Two horizontal plates of a grapple arm, 101 mm apart, need an upright tie between the arm's pivot and a 54 mm post whose axis is 219.6 mm from it. The upper plate brings in up to 57.5 kN from a link. A cylinder barrel of 85 mm diameter turns about the same pivot, with its axis 50 mm above the lower plate, and comes within 36° of the line from pivot to post when the arm is shut. The maker builds 120 arms a year with one tie each.

The tie should be as long as the cylinder allows. At 36° from the barrel's axis, a point 95 mm from the pivot is 56 mm to the side of that axis. With a 10 mm plate and a barrel radius of 42.5 mm, about 9 mm is left, so the full-height edge starts at 95 mm. It ends against the post at 192.6 mm.

That gives 97.6 mm of joint under the upper plate. Even if the whole 57.5 kN went through it as shear, 97.6 × 10 mm would see 59 MPa, so laser-cut S355 is enough.

At the foot a low toe runs on toward the pivot to 73 mm, only 5 mm high at its tip. It makes the weld on the lower plate fade out instead of stopping at a stiff corner, and an 18 mm radius leads up from it to the full height.

CAD program (build123d, mm):

```python
"""Tine web: the upright tie, drawn lying flat. x runs out from the pivot's axis, y up from the lower plate."""

import math
from build123d import *

def polar(centre, radius, angle):
    return centre[0] + radius * math.cos(math.radians(angle)), centre[1] + radius * math.sin(math.radians(angle))


def heading(a, b):
    return math.degrees(math.atan2(b[1] - a[1], b[0] - a[0]))


POST_D = 54
ARM_PIVOT = (272, 0)
ARM_Z = 286
TINE_T = 15
TINE_POST = (468, -99)
MID_PLATE_Z, TINE_WEB_T, TINE_WEB_FROM = 402, 10, 95


def band(*discs):
    """The face inside a taut band laid anticlockwise round discs (x, y, r). A negative r is a hollow, 0 a sharp corner."""
    runs = []
    for a, b in zip(discs, discs[1:] + discs[:1]):
        out = heading(a, b) - 90 + math.degrees(math.asin((a[2] - b[2]) / math.dist(a[:2], b[:2])))
        runs.append((polar(a, a[2], out), polar(b, b[2], out), out))
    edges = []
    for (start, end, out), (after, _, out_after), disc in zip(runs, runs[1:] + runs[:1], discs[1:] + discs[:1]):
        edges.append(Edge.make_line(start, end))
        if disc[2]:
            turn = (out_after - out) % 360 if disc[2] > 0 else -((out - out_after) % 360)
            edges.append(Edge.make_three_point_arc(end, polar(disc, disc[2], out + turn / 2), after))
    return Face(Wire(edges))


def corners(*points):
    """Discs for band() from the corners (x, y, radius) of an anticlockwise polygon."""
    discs = []
    for a, b, c in zip(points[-1:] + points[:-1], points, points[1:] + points[:1]):
        turn = (heading(b, c) - heading(a, b) + 180) % 360 - 180
        r = math.copysign(b[2], turn) if len(b) > 2 else 0
        discs.append((*polar(b, r / math.cos(math.radians(turn / 2)), heading(a, b) + turn / 2 + 90), r))
    return discs


def rounded(*points):
    return band(*corners(*points))


end, height = math.dist(ARM_PIVOT, TINE_POST) - POST_D / 2, MID_PLATE_Z - ARM_Z - TINE_T
with BuildPart() as part:
    extrude(rounded((TINE_WEB_FROM - 22, 0), (end, 0), (end, height), (TINE_WEB_FROM, height), (TINE_WEB_FROM, 12, 18), (TINE_WEB_FROM - 22, 5)), TINE_WEB_T)

result = part.part
```
